This part joins a load cell to the holding magnet below it, in the ram of a bed tester. All the force that the ram puts on the bed passes through it.

Requirements, measured down from the cell's lower face:

- Cell: M12 thread, 17 mm deep, on the vertical axis. The joint must be locked against turning.
- Magnet: 50 mm diameter, its top face 66 mm down, with an M8 thread 12 mm deep.
- Thrust: 1400 N in work, 2400 N at the drive's limit. Pull: 280 N from the hanging impactor, its pad and the magnet.
- From 24 to 39 mm down, the part passes through a 48 mm hole. It shares this with the magnet's 4 mm lead, whose centre runs 19 mm off the axis.
- Indoor air; 20 a year.

Thrust should reach the magnet through a broad face and not through a thread, so the part is a 30 mm cylinder with a stud at each end. It is turned from C45 bar, one stud in each chucking, then milled with two flats and zinc plated.

The upper stud is M12 and 28 mm long. Of this, 12 mm enters the cell, a 6 mm jam nut locks it, and 10 mm stays free so that the nut can be backed off while the stud is screwed in. At the thread relief the core is 9.4 mm, or 69 mm², so 2400 N gives 35 MPa.

The body is 50 mm long: 16 mm of free stud and nut plus 50 mm make up the 66 mm to the magnet. Its lower shoulder takes the thrust, and the 10 mm long M8 stud only carries the 280 N pull. It stops 2 mm short of the thread's floor, so the shoulder seats. A 30 mm body leaves 2 mm to the lead.

If the body were round all over, a spanner could not hold it while the jam nut is tightened, and the lock against turning would not be sure. So it has two milled flats, 27 mm across and 14 mm long, from 45 to 59 mm below the cell, where a spanner reaches them under the 48 mm hole before the magnet goes on. The 7 mm of full round below them keeps the thrust face whole.

The part in FreeCAD (millimetres):

```python
"""Load button. It carries the magnet on the cell; z = 0 is the tip of its M12 stud."""

import FreeCAD as App
import Part
from FreeCAD import Vector

PLATE_T = 15
CROSSHEAD_Z = 685
SLIDE_H = 100
CELL_H = 76
BUTTON_D = 30
BUTTON_IN = 12
BUTTON_STUD = 28
FLATS_W = 27  # across the spanner flats
FLATS_L = 14
FLATS_AT = 45  # from the cell's lower face down to the flats
MAGNET_Z = 631
MAGNET_H = 27
MAGNET_STUD = 10
CROSSHEAD_TOP = CROSSHEAD_Z + PLATE_T
YOKE_Z = CROSSHEAD_TOP + SLIDE_H
PITCH = {3: 0.5, 4: 0.7, 5: 0.8, 6: 1, 8: 1.25, 10: 1.5, 12: 1.75, 16: 2}


def revolved(points):
    """Half a section in radius and z."""
    section = Part.makePolygon([Vector(x, 0, z) for x, z in points + points[:1]])
    return Part.Face(section).revolve(Vector(0, 0, 0), Vector(0, 0, 1), 360)


def stud(m, length):
    """Outline of a threaded end from its tip at z = 0 down to its shoulder, with the thread's relief."""
    core, relief = m / 2 - 0.75 * PITCH[m], 2 * PITCH[m]
    return [(core, 0), (m / 2, core - m / 2), (m / 2, relief - length), (core, relief - length), (core, -length)]


BUTTON_L = YOKE_Z - CELL_H + BUTTON_IN - MAGNET_Z - MAGNET_H

r, foot = BUTTON_D / 2, -BUTTON_L - MAGNET_STUD
button = revolved([(0, 0), *stud(12, BUTTON_STUD), (r, -BUTTON_STUD), (r, -BUTTON_L), *[(x, foot - z) for x, z in stud(8, MAGNET_STUD)[::-1]], (0, foot)])
for s in (-1, 1):
    corner = Vector(s * (FLATS_W + BUTTON_D) / 2 - r, -r, -BUTTON_IN - FLATS_AT - FLATS_L)
    button = button.cut(Part.makeBox(BUTTON_D, BUTTON_D, FLATS_L, corner))  # a spanner holds the body here while the jam nut is tightened

result = button.removeSplitter()
Part.show(result)
```
